Inside a battery cell, five plate lugs, each 14 × 2.8 mm and at 7.9 mm pitch, must be joined and their 750 A passed through the wall to the next cell. Take the middle of the row, at the level 4 mm below the lugs' ends, as datum. The wall's face is 22.6 mm away along the row at that level and leans away by 0.5° going up. A 12 mm hole, drilled at 30° to the wall's normal so that it rises away from the lugs, has its centre 23 mm up, where the wall is 1.6 mm thick. A partner from the other side is welded to this piece in the middle of the hole, and the joint must seal. There are 40 mm of headroom. Five per battery make 2.5 million a year; lead is barred from the plant and the units stay dry.

The piece is zinc, cast onto the lugs. Its bar is 21 mm wide and 6 high, or 125 mm² after draft, so 750 A gives 6 A/mm². The lugs go 4 mm in and leave 2 above them.

From the bar's underside a tab rises 34 mm against the wall, 20 wide at its foot and about 6.4 thick at the weld. Its face is cast with the wall's 0.5° lean, so it lies flat and pinches evenly round the hole.

The metal that fills the hole comes from the tab itself. An electrode presses a dent with sloping sides, 10 mm across at its floor and 1.25 deep, which moves about 107 mm³; half of the hole holds 131 × 1.6 / 2 = 105 mm³. The weld itself has the slanted hole's full 131 mm². The tab's top corners are rounded, and its flanks have 1° of draft.

CAD program (build123d, mm):

```python
"""Positive cell strap. Plate strap whose tab is cast to lie flat on the partition at +y. The electrode's dent gives the zinc that fills the hole."""

from math import radians, tan
from build123d import *

DRAFT = 1
CASE_H = 194
CASE_L = 286
CELLS = 6
WALL = 2.2
PARTITION = 1.3
CORE_DRAFT = 0.5
CELL_PITCH = (CASE_L - 2 * WALL + PARTITION) / CELLS
CELL_L = CELL_PITCH - PARTITION
REST_Z = 20
POSITIVES, NEGATIVES = 5, 6  # plates in a cell
PLATE_H = 125
POS_T = 2.8
NEG_T = 2.5
LUG_W, LUG_H, LUG_IN = 14, 12, 4
SEP_T = 1.3
SEP_WEB = 0.25
PLATE_PITCH = POS_T + NEG_T + 2 * SEP_T
PLATE_Z = REST_Z + SEP_WEB  # the positives stand in their envelopes, the negatives on the bare rests
STRAP_W, STRAP_T, STRAP_L = 21, 6, 44
STRAP_Z = PLATE_Z + PLATE_H + LUG_H - LUG_IN
TAB_T, TAB_W, WELD_D, WELD_H, DENT_D, DENT = 7, 20, 12, 23, 10, 1.25
WELD_SLANT = 30


def run(height, angle):
    """How far a drafted face leans over a height."""
    return height * tan(radians(angle))


def level(z):
    return Plane.XY.offset(z)


def weld_hole(slant):
    with BuildPart() as hole:
        Cylinder(WELD_D / 2, 2 * WELD_D, rotation=(90 - slant, 0, 0))
        Box(TAB_W, 3 * PARTITION, TAB_W, mode=Mode.INTERSECT)
    return hole.part


def lug_row(lugs):
    """The lugs of a cell's like plates, as they stand in their strap."""
    with BuildPart() as row:
        with BuildSketch(level(LUG_IN if lugs == POSITIVES else LUG_IN - SEP_WEB)):
            with GridLocations(0, PLATE_PITCH, 1, lugs):
                Rectangle(LUG_W, POS_T if lugs == POSITIVES else NEG_T)
        extrude(amount=-LUG_H)
    return row.part


def strap_bar(lugs):
    """The bar that is cast onto the lugs of like plates."""
    with BuildPart() as bar:
        with BuildSketch():
            RectangleRounded(STRAP_W, STRAP_L, 0.6)
        extrude(amount=STRAP_T, taper=DRAFT)
        add(lug_row(lugs), mode=Mode.SUBTRACT)
    return bar.part


def partition_side():
    """The partition's drafted face, as a plate strap meets it."""
    return Plane(Pos(0, CELL_L / 2, CASE_H - STRAP_Z) * Rot(X=-90 - CORE_DRAFT))


lugs = POSITIVES
squeezed = True

with BuildPart() as strap:
    with BuildSketch():
        with Locations((0, CELL_L / 2)):
            Rectangle(TAB_W, 2 * TAB_T)
    extrude(amount=WELD_H + TAB_W / 2 + 1, taper=DRAFT)
    fillet(strap.edges().group_by(Axis.Z)[-1].filter_by(Axis.Y), TAB_W / 2 - 2)
    split(bisect_by=partition_side(), keep=Keep.BOTTOM)
    add(strap_bar(lugs))
    if squeezed:
        add(Pos(0, CELL_PITCH / 2, WELD_H) * weld_hole(WELD_SLANT if lugs == NEGATIVES else -WELD_SLANT))
        split(bisect_by=Plane.ZX.offset(CELL_PITCH / 2), keep=Keep.BOTTOM)
        with BuildSketch(Plane.XZ.offset(TAB_T - CELL_L / 2 - run(WELD_H, DRAFT) - DENT)):
            with Locations((0, WELD_H)):
                Circle(DENT_D / 2)
        extrude(amount=TAB_T, taper=-20, mode=Mode.SUBTRACT)
    add(lug_row(lugs), mode=Mode.SUBTRACT)

result = strap.part
```
